- Half of a light tie that closes the gap between two propeller guards. It must unhook by hand.
- Guard end: a 2 mm hole in a strip 0.8 thick, entered from above.
- A nylon clip with a 1.1 bore slides along this part and snaps round it below the strip, down to 2.2 under the strip's top face.
- Other end: a crimp sleeve with a 1.0 bore, entered 8 deep. The bore's inner end lies 214 from the hooked end's axis.
- An elastic cord beyond the sleeve pulls with 1.5 N.
- Rain-damp grass, dust and frequent handling.
- 480 a year.

A single length of 1 mm stainless wire does the job: it fits the sleeve's bore, slides in the clip's, needs no coating there, and takes only about 30 MPa from the cord, at its bend.

One right-angle bend makes the hook. Its radius is 1.5 on the wire's axis, so the wire turns through the 2 mm hole easily and runs on 1.5 above the strip. The short leg ends 6 below that line, or 4.5 below the strip's top. The clip needs 2.2 of it, so over 2 mm is left to find and guide the clip.

The long leg is 214 and straight, so the clip can slide back along it to free the hook. Cutting and one bend on a wire bender suit 480 pieces. Cut square, the hook's bare tip could prick the fingers that work the clip, and a burr at the other end would jam in the sleeve's 1.0 bore. So both rims are deburred and rounded to 0.3 before the wire is bent.

The model, in FreeCAD:

```python
"""Tie wire. A hook that drops into the end of a guard arc, and the line from there toward the elastic."""

from math import cos, radians, sin
import FreeCAD as App
import Part
from FreeCAD import Vector

PLATE = 2
BOTTOM_Z, BODY_GAP = 509, 36
FLOOR_Z = BOTTOM_Z + PLATE
ARM_Z = FLOOR_Z + BODY_GAP / 2
ARM_ANGLES = [225, 315, 45, 135]  # rotors 1 to 4: front right, front left, rear left, rear right
DIHEDRAL = 1.5
PIVOT_X = 146
PIVOT_Z = -13
MOTOR_X = 350
CLAMP_H = 18
GUARD_R = 252
HOOK_ANGLE = 38
GUARD_POST_L = 54
SPOKE_Z = -CLAMP_H
HOOK_HOLE, TIE_WIRE, HOOK_R, HOOK_L, HOOK_PLAY = 2, 1, 1.5, 6, 0.1
TIE_ROUND = 0.3  # on both cut ends, for the fingers and for the sleeve's bore
ELASTIC_HALF = 65


def polar(r, angle):
    return r * cos(radians(angle)), r * sin(radians(angle))


ARC_Z = SPOKE_Z - GUARD_POST_L


def corner(k):
    return App.Placement(Vector(0, 0, ARM_Z), App.Rotation(Vector(0, 0, 1), ARM_ANGLES[k]))


def arm(k):
    tilt = App.Placement(Vector(PIVOT_X, 0, PIVOT_Z), App.Rotation(Vector(0, 1, 0), -DIHEDRAL))
    return corner(k) * tilt * App.Placement(Vector(-PIVOT_X, 0, -PIVOT_Z), App.Rotation())


HOOK = arm(2).multVec(Vector(MOTOR_X + polar(GUARD_R, HOOK_ANGLE)[0], polar(GUARD_R, HOOK_ANGLE)[1], ARC_Z))
HOOK_SHIFT = (HOOK_HOLE - TIE_WIRE) / 2 - HOOK_PLAY  # the hook bears on the near side of its hole
TIE_L = round(HOOK.x - HOOK_SHIFT - ELASTIC_HALF, 2)

hook = Part.makeCylinder(TIE_WIRE / 2, HOOK_L - HOOK_R, Vector(0, 0, -HOOK_L))
section = Part.Face(Part.Wire(Part.makeCircle(TIE_WIRE / 2, Vector(0, 0, -HOOK_R))))
bend = section.revolve(Vector(HOOK_R, 0, -HOOK_R), Vector(0, 1, 0), 90)
line = Part.makeCylinder(TIE_WIRE / 2, TIE_L - HOOK_R, Vector(HOOK_R, 0, 0), Vector(1, 0, 0))
wire = hook.multiFuse([bend, line]).removeSplitter()

ends = [
    e for e in wire.Edges
    if abs(e.CenterOfMass.z + HOOK_L) < 1e-3 or abs(e.CenterOfMass.x - TIE_L) < 1e-3
]
wire = wire.makeFillet(TIE_ROUND, ends)

result = wire
Part.show(result)
```
